Close the round hole through which a controller's thumb stick moves, at every stick position if you can.

Origin at the stick's pivot, z outward. The stick tilts 25° about each of two crossed axes. The shell's hole has a radius of 10.6 mm from z = 6.9 to 7.6, and widens above that to the edge of a raised collar at z = 10. Down to z = -4 the stick unit stays within 10.9 mm of the pivot; the circuit board lies at z = -7.

The lever is 3.8 mm thick up to a shoulder at z = 9.7, and has an M3 thread above it. A thumb tip screwed on that thread presses down at z = 12.7 with a 4.6 mm face. The piece moves with the lever and must not rub. 100,000 a year, indoors and out.

Only a sphere centred on the pivot keeps the same gap while it tilts both ways. The hole's lower edge lies √(10.6² + 6.9²) = 12.65 mm from the pivot, so an outer radius of 12.3 mm leaves 0.35 mm. With a 1.1 mm wall the inside is at 11.2 mm, clear of the stick unit.

The hole's edge stands 57° from the crown. The dome reaches 83°, so at 25° of tilt its rim is still at 58°, just under the shell. With both axes at their ends the tilt is about 35° and a slit of 1.9 mm opens; I accept that.

At the crown a hub from z = 9.7 to 12.7 fits between lever shoulder and tip, with a 3.06 mm hole for the thread. The tip clamps it, so it needs no glue or screw.

It is moulded in ABS. The shape is round and open below, and draws straight without slides.

CAD program (OpenSCAD, mm):

```openscad
// Stick dome.

$fn = 96;

STICK_PIVOT = -8.5;
DOME_R = 12.3;
DOME_EDGE = 83;  // from the crown to the rim, which stays under the shell at full travel of one axis, not of both
TIP_Z = 4.2;

function arc(r, start, end, steps = 32) =
    [for (i = [0:steps]) let (a = start + (end - start) * i / steps) r * [cos(a), sin(a)]];

module dome() {
    outer = arc(DOME_R, 90 - DOME_EDGE, 79);          // rim to crown
    inner = arc(DOME_R - 1.1, 75.8, 90 - DOME_EDGE + 3.8);  // crown to rim
    neck_r = outer[len(outer) - 1][0];

    rotate_extrude()
        polygon(concat(
            outer,
            [
                [neck_r, TIP_Z - STICK_PIVOT],
                [1.53, TIP_Z - STICK_PIVOT],
                [1.53, DOME_R - 2.6],
                [inner[0][0], DOME_R - 2.6]
            ],
            inner
        ));
}

dome();
```
